A short lift, with 50 mm of travel, has an M8 threaded rod hanging from its moving part on either side. On each rod we need a piece that ends the downward travel. On one side it also tells a sensor when the lift has left its range.

- Heights count from the fixed plate that the rod passes through. A rubber ring, 9 x 16 mm and 3 mm thick, lies on it around the rod.
- At the lowest working position the piece must still be 1 mm above the ring.
- The sensor looks at a spot 54.5 mm up. It must see metal over the whole travel and lose it 0.5 mm past either end.
- The sensor's face is 15 mm from the rod's axis. It reads any metal within 4 mm.
- Worst push on the ring: 730 N a rod.
- 40 pieces a year.

One plain cylinder can be both stop and flag, if its length is right. At the lowest position its foot is 4 mm up, and its top must be 0.5 mm above the sensor's spot, at 55 mm. That makes 51 mm. At the top of the travel the foot has risen to 54 mm, again 0.5 mm from letting the sensor go.

With a diameter of 24 mm the surface passes 3 mm from the sensor, inside its 4 mm range. The sensor reads all metals, so 6061 bar will do: sawn, then drilled and tapped in a jig. The 730 N press on the ring's 137 mm², about 5 N/mm².

Only the upper 16 mm hold the M8 thread. The lower 35 mm are bored to 9 mm, clear of the rod, so there is no deep thread to cut.

CAD program (CadQuery, mm):

```python
"""Stop sleeve. Heights count from its foot, which is 4 mm above the fixed plate at the lowest working position."""

import cadquery as cq

CLEAR = {3: 3.4, 4: 4.5, 5: 5.5, 6: 6.6, 8: 9, 10: 11}
LIFT_RANGE = (-5, 45)
LIFT_OVERRUN = 1
STOP_SLEEVE_D = 24
STOP_SLEEVE_L = LIFT_RANGE[1] - LIFT_RANGE[0] + LIFT_OVERRUN


stop = (
    cq.Workplane("XY")
    .circle(STOP_SLEEVE_D / 2)
    .extrude(STOP_SLEEVE_L)
    .faces(">Z")
    .workplane()
    .hole(8)
    .faces("<Z")
    .workplane()
    .hole(CLEAR[8], STOP_SLEEVE_L - 16)
)

result = stop
```
